- Carries the lower of two opposed rotors on a toy drone, and lets the upper rotor's 1.5 mm shaft run through it the other way.
- Heights are from the shoulder in the drive gear on which it stands.
- Gear: a 2.44 mm bore from 0 to 1.9 mm, with a key 0.8 mm wide and 0.7 mm high on the shoulder.
- Two fixed bushes, 2.55 mm bore, at 2.0 to 4.5 mm and 33.9 to 36.4 mm.
- Rotor head: a 2.44 mm bore that grips from 48.2 mm to its end at 54.2 mm, where a like key hangs down 1.0 mm, in line with the gear's. The head is pressed to a set height over the upper bush, so the end gap varies.
- Torque 4.9 mN m, at most 6.5 mN m, at 3,140 rpm.
- A child's grab puts 13.4 N sideways on it through the head, 19 mm above the upper bush.
- Indoors, touched by hands; 100,000 a year.

Bushes and shaft leave little choice of section: a drawn tube of 2.5 x 0.4 mm runs in the bushes with 0.05 mm of play and leaves 0.1 mm all round the shaft. Stainless 304 needs no plating, which would eat up that play.

The grab gives 13.4 x 19 = 255 N mm at the upper bush. With a section modulus of 1.2 mm³ that is about 210 MPa, which cold-drawn 304 holds. Torsion, at under 3 MPa, doesn't matter.

The length is 53.9 mm, so 0.3 mm stays free at the end of the head's bore. The head can then be set by its height over the bush, and the saw cut needn't be exact.

A notch in each end, 1 mm wide and 1.3 mm long, takes the keys with 0.1 mm on each side. Both are on the same side and are milled in one set-up, which keeps them in line. Tumbling takes off the burrs.

The model, in CadQuery:

```python
"""Outer tube."""

import cadquery as cq

TUBE_D = 2.5
TUBE_WALL = 0.4
NOTCH_WIDE = 1
NOTCH_LONG = 1.3
END_PLAY = 0.1
GEAR_HUB = 2.6
FRAME_Z = 74.6
BUSH_FLANGE = 0.5
LOWER_Z = 117.5
UPPER_HUB_Z = FRAME_Z - BUSH_FLANGE - END_PLAY - GEAR_HUB
TUBE_Z = UPPER_HUB_Z + 0.7
TUBE_TOP = LOWER_Z + 8.5


def make_outer_tube():
    long = TUBE_TOP - TUBE_Z
    tube = cq.Workplane("XY").circle(TUBE_D / 2).circle(TUBE_D / 2 - TUBE_WALL).extrude(long)
    notches = (
        cq.Workplane("YZ")
        .pushPoints([(0, 0), (0, long)])
        .slot2D(2 * NOTCH_LONG, NOTCH_WIDE, 90)
        .extrude(TUBE_D)
    )
    return tube.cut(notches)


result = make_outer_tube()
```
